Under an underwater vehicle, this deck carries two manipulator arms at its nose and ties their skid together, in sea water, 12 a year. With x from the centreline and y aft of the vehicle's middle, each shoulder hangs beneath on M6 screws at x 68 and 116, y −403 and −333, with 5 mm pins at x 92; crossbars lie on top at y −152, 110 and 255 with M6 threads at x ±150; plastic side plates at x ±183 take M6 screws at y −180, −80, 150 and 255, 7.5 mm under the top; and a float (M5 at ±56, −227 and ±100, −153.5) and four anodes (M5 at ±35 and ±105, 255) hang below. Each 8 kg arm loads its foot with up to 64 Nm about a crosswise or a fore-and-aft axis and swings past at x 142 ahead of y −320, and its 16 mm cable plug must pass at ±166, −258.

The shoulders set the stiffness. Over the 48 mm between the closer screw rows, 64 Nm makes 1,333 N, or 667 N on each of two M6 screws. I mill the deck from 15 mm 6061-T6 plate, thick enough for M6 threads in its edges and for counterbores 6.5 mm deep that sink the shoulder screws' heads.

The nose is 282 mm wide, which leaves 1 mm to the arms' sweep on each side, then widens to 366 mm for the side plates.

Full-depth metal stays mainly round the feet, at the edge screws and under the crossbars. Two large windows open the middle, and pockets from below leave a 2.5 mm skin at the nose and along the sides. The four at and just behind the feet have 5 mm holes that let trapped air out. So have the three along each side, at x ±152, y −219 and at x ±175, y 14 and 200: without them these six would trap about 0.14 litres, 1.4 N of lift that shrinks with depth. Pockets and outline are cut from below in one set-up; only the counterbores need the top.

The pins locate each shoulder in 5.1 mm holes, and a 20 mm hole passes each plug.

The part in CadQuery (millimetres):

```python
"""Skid deck. z = 0 on top. Its nose carries both shoulders, and is waisted so that they can swing past; pockets underneath save weight."""

from math import sin, tan
import cadquery as cq

HALF_WIDTH = 195
PLATE = 12
INNER = HALF_WIDTH - PLATE
DECK_T = 15
SKID_SCREWS = (-180, -80, 150, 255)
BAR_Y = (-152, 110, 255)
BAR_SCREW_X = 150
ANODES = [(x, BAR_Y[2]) for x in (-105, -35, 35, 105)]
SKID_FLOAT_SCREWS = ((56, -227), (100, -153.5))
SHOULDER = (218, -368)          # where the pitch and swing axes cross
PITCH_FACE = 76
FOOT_SCREWS = [(x, z) for x in (-35, 35) for z in (26, 74)]
FOOT_DOWELS = [(-35, 50), (35, 50)]
PITCH = {5: 0.8, 6: 1}  # coarse
CLEAR = {6: 6.6}
SIDES = (-1, 1)


def outline(points, z=0):
    """A closed outline at height z through corners (u, v, radius)."""
    wire = cq.Workplane("XY", origin=(0, 0, z))
    corners = zip(points[-1:] + points[:-1], points, points[1:] + points[:1])
    for i, (before, here, after) in enumerate(corners):
        p, r = cq.Vector(*here[:2]), here[2]
        a = (cq.Vector(*before[:2]) - p).normalized()
        b = (cq.Vector(*after[:2]) - p).normalized()
        half = a.getAngle(b) / 2
        start, end = p + a * (r / tan(half)), p + b * (r / tan(half))
        middle = p + (a + b).normalized() * (r / sin(half) - r)
        wire = wire.lineTo(start.x, start.y) if i else wire.moveTo(start.x, start.y)
        wire = wire.threePointArc((middle.x, middle.y), (end.x, end.y))
    return wire.close()


def oblong(u0, u1, v0, v1, r, z=0):
    return outline([(u0, v0, r), (u1, v0, r), (u1, v1, r), (u0, v1, r)], z)


def both_ends(half):
    return half + [(-u, *rest) for u, *rest in reversed(half)]


def tapped(at, along, m, deep, through=False):
    """The cutter for a tapped hole; a blind one has its drill's point beyond the thread."""
    side = [(0, 0), (m / 2, 0), (m / 2, deep)]
    if through:
        side += [(0, deep)]
    else:
        r = (m - PITCH[m]) / 2
        depth = deep + 1.6 * PITCH[m]
        side += [(r, deep), (r, depth), (0, depth + 0.6 * r)]
    cutter = cq.Workplane("XZ").polyline(side).close().revolve(360, (0, 0, 0), (0, 1, 0))
    plane = cq.Plane(origin=at, xDir=(0, 1, 0), normal=along)
    return cutter.val().moved(plane.location)


DECK_CABLE, DECK_SKIN, DECK_POCKETS = (166, -258), 2.5, ((-392, -344), (-322, -232))
RAIL_POCKETS = ((-70, 98), (160, 240))
POCKET = DECK_T - DECK_SKIN

deck = outline(both_ends([(141, -410, 5), (141, -312, 12), (INNER, -284, 5), (INNER, 265, 5)])).extrude(-DECK_T)
for y in (-352, -282):
    deck = deck.cut(oblong(-42, 42, y - 17, y + 17, 12).extrude(-DECK_T))
deck = deck.cut(outline(both_ends([(135, -222, 9), (95, -163, 9)])).extrude(-DECK_T))
first, middle, last = BAR_Y
deck = deck.cut(
    outline(both_ends([
        (165, first + 8, 12),
        (165, middle - 10, 9),
        (BAR_SCREW_X - 10, middle - 10, 8),
        (BAR_SCREW_X - 10, middle + 10, 8),
        (165, middle + 10, 9),
        (165, last - 10, 12),
    ])).extrude(-DECK_T)
)
deck = deck.cut(oblong(-52, 52, -402, -232, 9, -DECK_T).extrude(POCKET))
for way in SIDES:
    corner = [(way * 145, -222, 7), (way * 163, -222, 7), (way * 163, -165, 7), (way * 106, -165, 7)]
    deck = deck.cut(outline(corner, -DECK_T).extrude(POCKET))
    for y0, y1 in DECK_POCKETS:
        deck = deck.cut(oblong(way * 60, way * 132, y0, y1, 9, -DECK_T).extrude(POCKET))
    for y0, y1 in RAIL_POCKETS:
        deck = deck.cut(oblong(way * 168, way * 200, y0, y1, 7, -DECK_T).extrude(POCKET))


def foot(side, x, z):
    return (side * (SHOULDER[0] - PITCH_FACE - z), SHOULDER[1] + x)


vents = [
    (side * x, (y0 + y1) / 2)
    for side in SIDES
    for x, pockets in ((96, DECK_POCKETS), (175, RAIL_POCKETS))
    for y0, y1 in pockets
]  # let the air out of the pockets
vents += [(side * 152, -219) for side in SIDES]  # and out of the one behind the cable plug's hole

deck = (
    deck
    .pushPoints([foot(side, x, z) for side in SIDES for x, z in FOOT_SCREWS]).cboreHole(CLEAR[6], 11, 6.5)
    .pushPoints([foot(side, x, z) for side in SIDES for x, z in FOOT_DOWELS]).hole(5.1)
    .pushPoints([(side * BAR_SCREW_X, y) for side in SIDES for y in BAR_Y]).hole(CLEAR[6])
    .pushPoints([(side * DECK_CABLE[0], DECK_CABLE[1]) for side in SIDES]).hole(20)
    .pushPoints(vents).hole(5)
)

for x, y in ANODES + [(side * x, y) for side in SIDES for x, y in SKID_FLOAT_SCREWS]:
    deck = deck.cut(tapped((x, y, -DECK_T), (0, 0, 1), 5, 10))
for side in SIDES:
    for y in SKID_SCREWS:
        through = BAR_Y[0] < y < BAR_Y[2]
        deck = deck.cut(tapped((side * INNER, y, -DECK_T / 2), (-side, 0, 0), 6, 18 if through else 15, through))

result = deck
```
